Housing for the controls on the incubator's door. Datum: on the door's face and centre line, 46.5 mm below its flat top edge. Positions are x, y; heights are off the face.

- Circuit board: 238 x 64 mm, centred at (3, 4), front at 10.6 mm; 2.9 mm tapping screws from behind at x −111, 20, 106 and y −23, 30.
- Cover glass: 240 x 79 x 2 mm, back at 23 mm.
- Between them: display 170 x 28 at (−24, 7); 7 mm encoder neck at (90, −14); 4 mm light pipe at (−89, −13); 9 mm touch springs at (−100, −17), (−8, −17), (47, −17), (77, 15), (97, 15).
- USB plug, 10.6 x 8.5 mm, entering the right end at y −17, behind the board.
- Door: 3.9 mm tapping screws from inside at x 0, ±100, y −35.

The window's glass starts 78 mm below datum. Ethanol wipes; 600 a year.

Bosses, openings and a seat for the glass all face along one axis, which suits a single moulding. PC-ABS takes the shape with 3 mm walls.

The box is 258 x 99 mm at the door and 25 mm high, narrowing towards the front. The glass lies flush in a recess with 0.3 mm of play a side, backed by a 3 mm wall. That wall is open only where something passes: 0.5 mm round the display, 11 mm holes for touch springs and encoder.

Six bosses end at 10.6 mm and set the board's height. Three longer ones reach the door, with 3.3 mm bores for its 3.9 mm screws.

A lip 3 mm thick runs 39 mm back over the door's top edge. It sets the pod level and takes any downward push off the screws.

The USB notch is 13 mm wide and open towards the door, so it clears the plug and leaves the mould without a slide.

The part in build123d (millimetres):

```python
"""Pod."""

from itertools import product as grid
from build123d import *

POD_W, POD_H, POD_D, POD_WALL, POD_LIP = 258, 99, 25, 3, 39
GLASS_W = 240
GLASS_H = 79
GLASS_T = 2
DISPLAY, DISPLAY_AT, DIAL_AT, PILOT_LAMP_AT = (170, 28), (-24, 7), (90, -14), (-89, -13)
KEYS = [(-100, -17), (-8, -17), (47, -17), (77, 15), (97, 15)]
USB_V = -17
PIPE_D = 4
POD_SCREWS = [(x, -35) for x in (-100, 0, 100)]
PANEL_Z = 9
BOARD_T = 1.6
BOARD_FACE = PANEL_Z + BOARD_T
PANEL_SCREWS = list(grid((-111, 20, 106), (-23, 30)))
CUT = Mode.SUBTRACT


def usb_notch():  # clears a USB micro-B plug's 10.6 x 8.5 overmould
    with BuildPart() as notch:
        with BuildSketch():
            with Locations((POD_W / 2 - 2, USB_V)):
                Rectangle(10, 13)
        extrude(amount=PANEL_Z + 4, taper=3)
    return notch.part


floor, w = POD_D - GLASS_T - POD_WALL, 2 * POD_WALL
with BuildPart() as pod:
    with BuildSketch():
        RectangleRounded(POD_W, POD_H, 4)
    with BuildSketch(Plane.XY.offset(POD_D)):
        RectangleRounded(GLASS_W + 11, GLASS_H + 10, 4)
    loft()
    fillet(pod.edges().group_by(Axis.Z)[-1], 1.5)
    with BuildPart(mode=CUT) as hollow:
        with BuildSketch():
            RectangleRounded(POD_W - w, POD_H - w, 2)
        with BuildSketch(Plane.XY.offset(floor)):
            RectangleRounded(GLASS_W + 6.5, GLASS_H + 6, 2)
        loft()
        fillet(hollow.edges().group_by(Axis.Z)[-1], 0.8)
    with BuildSketch():  # the lip on top of the door
        with Locations((0, (POD_H - POD_WALL) / 2)):
            Rectangle(POD_W - 4, POD_WALL)
    extrude(amount=-POD_LIP, taper=0.6)
    with BuildSketch(Plane.XY.offset(floor)):
        with Locations(PANEL_SCREWS):
            Circle(3.3)
    extrude(amount=BOARD_FACE - floor, taper=1)
    with BuildSketch(Plane.XY.offset(floor)):
        with Locations(POD_SCREWS):
            Circle(4.2)
    extrude(amount=-floor, taper=0.6)
    with BuildSketch(Plane.XY.offset(POD_D)):
        RectangleRounded(GLASS_W + 0.6, GLASS_H + 0.6, 2.3)
    extrude(amount=-GLASS_T, mode=CUT)
    with BuildSketch(Plane.XY.offset(floor)):
        with Locations(DISPLAY_AT):
            Rectangle(DISPLAY[0] + 1, DISPLAY[1] + 1)
        with Locations(KEYS + [DIAL_AT]):
            Circle(5.5)
        with Locations(PILOT_LAMP_AT):
            Circle(PIPE_D / 2 + 0.05)
    extrude(amount=POD_WALL, mode=CUT)
    for places, d, z in ((PANEL_SCREWS, 2.4, BOARD_FACE), (POD_SCREWS, 3.3, 0)):
        with BuildSketch(Plane.XY.offset(z)):
            with Locations(places):
                Circle(d / 2)
        extrude(amount=floor + 0.5 - z, taper=0.5, mode=CUT)
    add(usb_notch(), mode=CUT)

result = pod.part
```
